The laser scanner of a patrol robot must stand level behind an opening in the front of its body. Design its stand.

Origin: top of the steel base plate, robot's centre, y rearward. The base plate is 12 thick, with 5.5 holes at (±60, −192) for screws from below. The scanner weighs 0.16 kg, has a base 58 square and M3 threads at x ±20, y −191 and −231. Its underside is at 127, with the 3 mm floor of a plastic liner between it and the stand. The scanner is fitted on the bench, before the stand goes in.

A battery tray ends at y −162.5, and the body's inside is at about −245. No hand reaches in above the foot once the liner is there. Someone may press down on the front edge with 40 N. Dusty indoor air; 120 needed yearly.

The liner's floor takes 3 of the 127, so the top face must lie at 124. A C-shaped bracket of 4 mm steel does this with two bends: foot, web and shelf from one laser-cut blank, zinc plated.

The web stands at y −166, 3.5 clear of the battery tray, and both flanges point forward. The shelf is 64 wide and ends at −238, short of the body. The 40 N at its edge make 2.8 N m, which is 16 MPa in the 64 mm web.

The foot is 140 wide to spread the two base screws, and the web tapers from it to the shelf. No nut could be held in there, so the foot is tapped M5. That is done after bending.

The rear scanner screws lie straight above the foot. Two 10 mm holes in it let the key through on the bench.

CAD program (CadQuery, mm):

```python
"""Scanner bracket. Drawn flat on its web: x runs up from the base plate, z points forward."""

import cadquery as cq

BASE_Z, BASE_T = 128, 12
BASE_TOP = BASE_Z + BASE_T
SCAN_Z = 302
SCAN_H = 70
CLEAR = {3: 3.4, 4: 4.5, 5: 5.5, 6: 6.6, 8: 9}


def grid(dx, dy, x=0, y=0):
    return [(x + i * dx / 2, y + j * dy / 2) for i in ((-1, 1) if dx else (0,)) for j in ((-1, 1) if dy else (0,))]


BRACKET_T = 4
SCAN_STAND, SCAN_FOOT = -166, grid(120, 0, 0, -192)    # rear face and screws of the scanner's bracket
LINER_T = 3
SCANNER_Y = -211
SCANNER_SCREWS = grid(40, 40)
SCAN_FLOOR = SCAN_Z - SCAN_H / 2

t, high, foot, shelf = BRACKET_T, SCAN_FLOOR - LINER_T - BASE_TOP, (140, 30), (64, 64)    # flanges: width, length
corner = 4
forward = lambda y: SCAN_STAND - y

# the bent sheet seen from the side, inside radius t
channel = (
    cq.Workplane("XZ")
    .moveTo(0, 2 * t + foot[1])
    .lineTo(0, 2 * t)
    .tangentArcPoint((2 * t, -2 * t))
    .lineTo(high - 2 * t, 0)
    .tangentArcPoint((2 * t, 2 * t))
    .lineTo(high, 2 * t + shelf[1])
    .lineTo(high - t, 2 * t + shelf[1])
    .lineTo(high - t, 2 * t)
    .tangentArcPoint((-t, -t))
    .lineTo(2 * t, t)
    .tangentArcPoint((-t, t))
    .lineTo(t, 2 * t + foot[1])
    .close()
    .extrude(foot[0] / 2, both=True)
)

# its outline seen from the front
side = [(0, foot[0] / 2), (30, foot[0] / 2), (high - 24, shelf[0] / 2), (high, shelf[0] / 2)]
outline = (
    cq.Workplane("XY")
    .polyline([(x, -y) for x, y in side] + side[::-1])
    .close()
    .extrude(2 * t + max(foot[1], shelf[1]))
)

bracket = channel.intersect(outline)
bracket = bracket.edges("|X").filter(lambda e: e.Center().z > 2 * t).fillet(corner)

shelf_holes = (
    cq.Workplane("YZ")
    .workplane(offset=high - t)
    .pushPoints([(x, forward(SCANNER_Y + y)) for x, y in SCANNER_SCREWS])
    .circle(CLEAR[3] / 2)
    .extrude(t)
)
foot_holes = (
    cq.Workplane("YZ")
    .pushPoints([(x, forward(y)) for x, y in SCAN_FOOT])
    .circle(2.5)
    .extrude(t)
)
key_holes = (
    cq.Workplane("YZ")
    .pushPoints([(x, forward(SCANNER_Y + y)) for x, y in SCANNER_SCREWS if y > 0])    # way for the key
    .circle(5)
    .extrude(t)
)

result = bracket.cut(shelf_holes).cut(foot_holes).cut(key_holes)
```
